A lifting beam is kept upright by posts that slide in upright sleeves. This part is the foot that holds one sleeve to the cart's frame.

Datum: the sleeve's axis and the foot's underside.
- The sleeve, 110 outside and 80 inside at its lower end, is fixed on the foot's top face.
- The frame has four M12 threads on a 120 × 120 square about the axis. Slotted shims, 50 × 50, lie under the foot at each screw.
- The post, 69.7 across, comes down to 9 above the underside. Air below it must escape as it sinks.
- A load on the beam's edge tips the sleeve sideways with 4.9 kN m.
- There is room for a 200 × 200 foot, and up to 20 in height below the sleeve.
- 48 a year.

The tipping moment decides the foot. Over the 120 mm screw pitch, 4.9 kN m pulls 41 kN on one pair, or 20 kN a screw.

I use 15 mm S355, 160 mm square with 15 mm corners, laser cut, drilled and welded to the sleeve. The corner outside the sleeve bends over a 30 mm lever: 610 N m on a line 116 mm long, of which the air slot leaves 102 mm, gives about 160 MPa.

The post's tip sinks 6 mm into the foot, so the middle is cut out to 80 mm, flush with the sleeve's bore. A 16 mm slot runs from there to one edge, midway between two screws. It lets out the air and stays clear of the shims.

The screw holes are 13.5 mm, which leaves play to set the guide before tightening.

The part in build123d (millimetres):

```python
"""Guide foot."""

from build123d import *

BOLT_HOLE = 13.5
FOOT_W, FOOT_T, FOOT_PITCH = 160, 15, 120  # side, thickness, screw pitch
SLEEVE_BORE = 85
BOTH = (-1, 1)
CUT = Mode.SUBTRACT


def four(pitch, centre=(0, 0)):
    return [(centre[0] + s * pitch[0] / 2, centre[1] + e * pitch[1] / 2) for e in BOTH for s in BOTH]


FOOT_HOLES = four((FOOT_PITCH, FOOT_PITCH))


def rect(x0, x1, y0, y1, radius=0, mode=Mode.ADD):
    with Locations(((x0 + x1) / 2, (y0 + y1) / 2)):
        if radius:
            RectangleRounded(abs(x1 - x0), abs(y1 - y0), radius, mode=mode)
        else:
            Rectangle(abs(x1 - x0), abs(y1 - y0), mode=mode)


def holes(d, points, top, depth=None):
    with Locations(*[(x, y, top) for x, y in points]):
        Hole(d / 2, depth)


with BuildPart() as piece:
    with BuildSketch():
        RectangleRounded(FOOT_W, FOOT_W, 15)
        Circle(SLEEVE_BORE / 2 - 2.5, mode=CUT)
        rect(0, FOOT_W, -8, 8, mode=CUT)  # lets the air out under the post
    extrude(amount=FOOT_T)
    holes(BOLT_HOLE, FOOT_HOLES, FOOT_T)

result = piece.part
```
